- The last piece of a robot arm: it joins the customer's tool to the output of a small reducer.
- Tool side: ISO 9409-1-31.5-4-M5. That means a 40 mm h8 outside, a 20 mm H7 recess with 6 mm clear depth, four M5 on a 31.5 mm circle at 45°, and a 5 mm H7 pin hole at 0° with 8 mm clear depth.
- Reducer side: a 12 mm spigot, 2.5 mm high. Six tapped M3 on a 30 mm circle at 75, 105, 165, 195, 255 and 285°. One 5.02 mm hole, 4.5 mm deep, on the 31.5 mm circle at 0°, for clocking.
- Load: 8 kg, centred 100 mm in front and 50 mm off the axis; 18 Nm peak about the axis.
- Tools are changed often.
- The zero position must be visible from the side. The housing that carries the reducer has its zero line at 180°, opposite the pin hole.
- 2,000 a year.

The standard fixes the tool face; thickness and material are mine. The pin hole needs 8 mm clear, and a clocking dowel needs 4 mm of grip behind it. Both lie on the same axis, so one hole serves: 5 mm for the tool's pin, then 4.98 mm for a pressed dowel that enters the reducer. That makes the flange 12 mm thick.

Only 1.75 mm of metal remains outside the pin hole, and the M5 threads are used at every tool change. I take C45 and blacken it.

The six M3 heads are sunk in 6 mm seats, with 6 mm of steel under them. They carry the torque by friction: 6 × 3 kN × 0.15 × 15 mm = 40 Nm, against 18. The dowel only sets the angle.

Outside, recess and tool face are turned in one chucking, so they run true to each other. A half-round notch in the rim marks zero.

CAD program (CadQuery, mm):

```python
"""Tool flange. ISO 9409-1-31.5-4-M5."""

import math
import cadquery as cq

LEAD_IN = 0.5
DOWEL_GRIP = 0.02
CLEARANCE = {3: 3.4, 4: 4.5, 5: 5.5, 6: 6.6}
NOTCH, NOTCH_LENGTH = 2.5, 5  # zero marks of axes 2 to 6
FLANGE_D, FLANGE_THICK, FLANGE_PCD, FLANGE_RECESS, FLANGE_PIN = 40, 12, 31.5, (20, 6), 5
FLANGE_SCREW_ANGLES, FLANGE_GRIP, FLANGE_SPOT, FLANGE_DOWEL = (75, 105, 165, 195, 255, 285), 6, 6, 8  # a dowel, pressed into the foot of the pin hole, keys it to reducer 6
ROLL_UNIT_PCD, ROLL_UNIT_SCREW, ROLL_UNIT_SPIGOT = 30, 3, 12
TOOL_THREADS = (4, 5)  # count and size


def polar(radius, angle):
    return radius * math.cos(math.radians(angle)), radius * math.sin(math.radians(angle))


FLANGE_SCREWS = [polar(ROLL_UNIT_PCD / 2, angle) for angle in FLANGE_SCREW_ANGLES]

flange = (
    cq.Workplane("XY")
    .circle(FLANGE_D / 2)
    .extrude(FLANGE_THICK)
    .edges("%CIRCLE")
    .chamfer(LEAD_IN)
    .faces(">Z")
    .workplane(origin=(0, 0, 0))
    .cboreHole(ROLL_UNIT_SPIGOT, *FLANGE_RECESS)
    .faces(">Z")
    .edges(cq.selectors.RadiusNthSelector(0))
    .chamfer(LEAD_IN)
)

flange = (
    flange.faces(">Z")
    .workplane(origin=(0, 0, 0))
    .pushPoints(FLANGE_SCREWS)
    .cboreHole(CLEARANCE[ROLL_UNIT_SCREW], FLANGE_SPOT, FLANGE_THICK - FLANGE_GRIP)
    .faces(">Z")
    .workplane(origin=(0, 0, 0))
    .polarArray(FLANGE_PCD / 2, 45, 360, TOOL_THREADS[0])
    .hole(TOOL_THREADS[1])
    .faces(">Z")
    .workplane(origin=(0, 0, 0))
    .pushPoints([(FLANGE_PCD / 2, 0)])
    .cboreHole(FLANGE_PIN - DOWEL_GRIP, FLANGE_PIN, FLANGE_THICK - FLANGE_DOWEL / 2)
    .faces(">Z")
    .workplane(origin=(0, 0, 0))
    .pushPoints([(-FLANGE_D / 2, 0)])
    .circle(NOTCH / 2)
    .cutBlind(-NOTCH_LENGTH)
)

result = flange
```
